Two halves enclose the sliding arm of a vial handler. This one covers the front, where the user sees it and wipes it clean.

Datum: the seam plane and the arm's lower front corner; b back along the arm, h up, f forward of the seam; mm.
- Shared side outline (b, h): (0, 0), (0, 79), (33.5, 79), (40, 40.5), (156.5, 40.5), (161, 51), (211, 51), (215.5, 0).
- The other half has a lip 1.15 inside this outline, reaching f 1.3.
- M3 screws from the front at (206.5, 18.5) and (25, 60.5), clamping against a metal frame at f −5; a third at (49.5, 30) into a metal sheet whose face is at f 11.5.
- Moving parts pass below from b 27 to 194.5, up to f 9.3, and through the arm's end from h 18 to 68.5, up to f 5.5.
- The arm slides in a channel whose wall is at f 18.7.
- 3,000 a year.

A visible, wiped cover with bosses and a lipped seam is a moulding. PC-ABS is tough and holds its shape, and at 3,000 a year a plain two-plate tool serves.

The wall is 2.2 mm with 1.5° of draft. The front face stands at 18 mm, which leaves 0.7 mm to the channel. Round the seam the inside is cut back to leave a 1 mm skin, and the other half's lip fits behind it.

Two bosses, 7.2 mm across, run through to the frame, so the long screws clamp plastic against metal and do not bend the wall. The third boss is short and ends on the sheet at 11.5 mm. All three screw heads sit in recesses 4.5 mm deep.

The slot underneath runs from b 25 to 204 and 10.3 mm forward, 1 mm clear of what passes. The slot in the end is 53 mm high and 6.3 mm deep.

CAD program (CadQuery, mm):

```python
"""Front shell. From the brief's datum: x = 100 - b, y = 102 + h, z = f."""

import math
import cadquery as cq

SHELL_WALL = 2.2
ARM_HALF, ARM_Z, ARM_END, SEAM = 18, 102, 100, 0.15
ARM = [(-115.5, ARM_Z), (ARM_END, ARM_Z), (ARM_END, 181), (66.5, 181), (60, 142.5), (-56.5, 142.5), (-61, 153), (-111, 153)]
SHELL_SCREWS, SHELL_SEAT, SHELL_BOSS = [(-106.5, 120.5), (50.5, 132), (75, 162.5)], 13.5, 7.2
FRAME_Y = 5
LIFT_TABS = (120, 174.5)
LIFT = (-37.5, 2)
HEAD_Z = (143, 170)
HEAD_WALL = 1.5
ROOF_Z = (166, HEAD_Z[1] - HEAD_WALL)


def lean(height, draft):
    return abs(height) * math.tan(math.radians(draft))


def pad(x0, x1, y0, y1, z0, z1, draft=1):
    """A block from z0 to z1, narrowing by the draft."""
    plane = cq.Plane(((x0 + x1) / 2, (y0 + y1) / 2, z0), (1, 0, 0), (0, 0, z1 - z0))
    return cq.Workplane(plane).rect(x1 - x0, y1 - y0).extrude(abs(z1 - z0), taper=draft)


def bosses(points, d, z0, z1, draft=1):
    cone = cq.Solid.makeCone(
        d / 2, d / 2 - lean(z1 - z0, draft), abs(z1 - z0), cq.Vector(0, 0, z0), cq.Vector(0, 0, z1 - z0)
    )
    return cq.Workplane("XY").pushPoints(points).eachpoint(lambda loc: cone.moved(loc))


def arm_body(inset, z0, z1):
    wire = cq.Wire.makePolygon([cq.Vector(x, y, z0) for x, y in ARM], close=True)
    wire = wire.fillet2D(3.2, wire.Vertices())
    if inset:
        wire = wire.offset2D(-inset, "intersection")[0]
    return cq.Workplane(obj=cq.Solid.extrudeLinear(wire, [], cq.Vector(0, 0, z1 - z0), 1.5))


inside = ARM_HALF - SHELL_WALL
x, z = SHELL_SCREWS[0]

# Half of the arm's housing: its side outline in x, y, its depth along z
front = (
    arm_body(0, SEAM, ARM_HALF)
    .faces(">Z").edges().fillet(2)
    .cut(arm_body(SHELL_WALL, SEAM, inside))
    .cut(arm_body(1, SEAM, 1.6))  # rebate for the rear shell's lip
    .union(bosses(SHELL_SCREWS[::2], SHELL_BOSS, SHELL_SEAT - 2, -FRAME_Y))
    .union(bosses(SHELL_SCREWS, 9.6, inside, SHELL_SEAT - 2, 3))
    .cut(bosses(SHELL_SCREWS, 7, ARM_HALF, SHELL_SEAT, 3))
    .cut(bosses(SHELL_SCREWS, 3.7, -FRAME_Y, SHELL_SEAT, 0.5))
    .union(pad(x - 6.5, x - 3.8, z - 2.5, z + 2.5, inside, SHELL_SEAT - 2))
)

# Slots for the moving parts that pass below the arm and through its end
front = (
    front
    .cut(pad(-104, 75, ARM_Z - 3, ARM_Z + 3.5, -1.5, 10.3, 3))
    .cut(pad(ARM_END - 3.5, ARM_END + 3, LIFT_TABS[0] - 1, ROOF_Z[1] + LIFT[1] + 1.5, -1.5, 6.3, 3))
)

result = front
```
